A 15 kg battery slides into a carrier from the rear, on rails that carry it and guide its sides. Nothing yet stops its inner end from hopping when the wheels cross a floor joint. That is this part's job; 200 a year.

The battery is 206 mm wide, and its inner end stops against an upright steel wall. Take the wall's face and the battery's top as datum. The wall has three M5 threads, 22 mm above the battery's top, at the centre and 60 mm to either side.

Allow for an upward force of 150 N. The battery must still slide in and out by hand with this part in place. Rails and wall are welded, so the height between them varies by about a millimetre. The screws can be reached only while the battery is out.

A fixed lip over the battery's end does the job, with no latch to work at the back of a deep slot. It is an angle of 3 mm DC01, laser-cut, bent once and zinc-plated.

The lip reaches 60 mm over the battery and is 160 mm wide. If the whole 150 N acts at its edge, the bend sees 9 N m over 160 x 3²/6 = 240 mm³, or 38 MPa.

It sits 0.5 mm above the battery, close enough to stop the hop and loose enough to slide under. Welded rails won't hold that by themselves, so the three screw holes are upright slots, 5.5 mm wide and 8.5 mm long. They give 1.5 mm either way, and the fitter sets the gap once before the battery goes in.

The upright leg is 31.5 mm high, enough to carry the slots with 10 mm of sheet above their centres.

The model, in build123d:

```python
"""Battery clamp. The battery slides in under it; its slots set the play.
y = 0 on the wall's face, z = 0 under the lip, 0.5 above the battery's top."""

from build123d import *

Z = Vector(0, 0, 1)
CLEAR = {3: 3.4, 4: 4.5, 5: 5.5, 6: 6.6, 8: 9, 10: 11}  # ISO 273 medium clearance holes
DOOR_Z = 130
SHELF_T = 3
BATTERY_H = 144
BATTERY_PLAY = 0.5
BATTERY_Z = DOOR_Z - BATTERY_H / 2
BATTERY_SCREWS_X, CLAMP_SCREW_Z, CLAMP_W, CLAMP_REACH = (-60, 0, 60), 224, 160, 60
CLAMP_Z = BATTERY_Z + BATTERY_H + BATTERY_PLAY


def beside(points, by):
    """The line that runs parallel to a polyline, on its left."""
    ways = [(Vector(*b) - Vector(*a)).normalized() for a, b in zip(points, points[1:])]
    lefts = [Z.cross(way) for way in (ways[0], *ways, ways[-1])]
    return [tuple(Vector(*p) + (a + b) * by / (1 + a.dot(b)))[:2] for p, a, b in zip(points, lefts, lefts[1:])]


def outline(points, plane=Plane.XY):
    """A face through corners (x, y), or (x, y, radius) where they are rounded."""
    area = sum(a[0] * b[1] - a[1] * b[0] for a, b in zip(points, [*points[1:], points[0]]))
    with BuildSketch(plane) as sketch:
        Polygon(*[p[:2] for p in points[:: 1 if area > 0 else -1]], align=None)
        for x, y, radius in (p for p in points if len(p) == 3):
            fillet(sketch.vertices().sort_by_distance((x, y, 0))[0], radius)
    return sketch.sketch


def folded(points, thickness, radius, plane=Plane.XY):
    """The section of a bent sheet: points follow one face, and the metal lies on their left."""
    one, other = list(points), beside(points, thickness)
    for k in range(1, len(points) - 1):
        a, b, c = (Vector(*p) for p in points[k - 1 : k + 2])
        turns_left = (b - a).cross(c - b).Z > 0
        one[k], other[k] = (*one[k], radius + thickness * turns_left), (*other[k], radius + thickness * (not turns_left))
    return outline(one + other[::-1], plane)


with BuildPart() as clamp:
    extrude(folded([(0, CLAMP_SCREW_Z + 10 - CLAMP_Z), (0, 0), (CLAMP_REACH, 0)], SHELF_T, SHELF_T, Plane.YZ), CLAMP_W / 2, both=True)
    with BuildSketch(Plane.XZ):
        with Locations(*[(x, CLAMP_SCREW_Z - CLAMP_Z) for x in BATTERY_SCREWS_X]):
            SlotOverall(CLEAR[5] + 3, CLEAR[5], rotation=90)
    extrude(amount=-SHELF_T, mode=Mode.SUBTRACT)

result = clamp.part
```
